Inside an oil-filled 24 V solenoid, this part is drawn to a fixed pole and pushes a valve spool through a pin. Distances are from the pole's face.

- Guide: a PTFE foil, 16.74 mm inside, in a 17 mm bore. The bore is magnetic steel from 8 mm outward.
- Travel: 3.2 mm. It ends when a brass shim, 9 mm across and 0.3 mm thick, meets the pole.
- Push pin: 5.5 mm across, with an end 4.015 mm across and 8 mm long that must stay fixed in the part. Its shoulder holds the shim.
- Hand override: a flat head, 8 mm across, pushes on the middle of the back with up to 70 N. At rest its face is at 29.5 mm.
- Pull: an estimated 45 to 75 N along the stroke.
- The space is full of mineral oil, 10 to 400 cSt at -20 to 80 °C, which must get from one end to the other as the part moves.
- We build 60,000 solenoids a year.

This is a plain steel cylinder, because every cut in it takes away iron that carries flux. Free-cutting steel is magnetic and turns quickly. The outside is ground to 16.68 mm, which leaves 0.06 mm of play in the foil.

The length follows from the space: 29.5 - 3.2 - 0.3 = 26 mm. With the stroke done, 18.3 mm still lies within the steel bore. Flux enters there over π x 16.68 x 18.3 = 960 mm², more than four times the area of the front face, so the foil's thin gap costs little pull.

Two 3 mm holes run right through for the oil. They are 6 mm off the axis, so their inner edges lie at the shim's rim and 0.5 mm outside the override's head. Neither covers them.

The pin is pressed into a 4 mm hole, 0.015 mm tight. The hole is reamed 9 mm deep for the 8 mm end, so the shoulder seats first. It is blind, which leaves a solid back for the override. Both rims are chamfered by 0.3 mm.

CAD program (build123d, mm):

```python
"""Armature. z = 0 is its front face, which at rest lies 3.5 mm from the pole's face; z runs away from the pole."""

from build123d import *

BREAK = 0.3
TUBE_BORE = 17
LINER_T = 0.13
ARMATURE_D = TUBE_BORE - 2 * LINER_T - 0.06
ARMATURE_L = 26
OIL_HOLE_D, OIL_HOLES = 3, [(-6, 0), (6, 0)]
PIN_HOLE = 4
PIN_GRIP = 8
PIN_REAMED = PIN_GRIP + 1
UP = (Align.CENTER, Align.CENTER, Align.MIN)
CUT = Mode.SUBTRACT


def rod(d, start, end, mode=Mode.ADD):
    """A cylinder on the z axis."""
    with Locations((0, 0, start)):
        Cylinder(d / 2, end - start, align=UP, mode=mode)


def rim(part, z):
    """The largest circular edge at that height."""
    return part.edges().filter_by(GeomType.CIRCLE).filter_by_position(Axis.Z, z - 0.01, z + 0.01).sort_by(SortBy.RADIUS)[-1]


with BuildPart() as armature:
    rod(ARMATURE_D, 0, ARMATURE_L)
    chamfer([rim(armature, 0), rim(armature, ARMATURE_L)], BREAK)
    rod(PIN_HOLE, 0, PIN_REAMED, CUT)
    rod(PIN_HOLE - 0.2, PIN_REAMED, PIN_REAMED + 1, CUT)
    with Locations(*OIL_HOLES):
        Hole(OIL_HOLE_D / 2)

result = armature.part
```
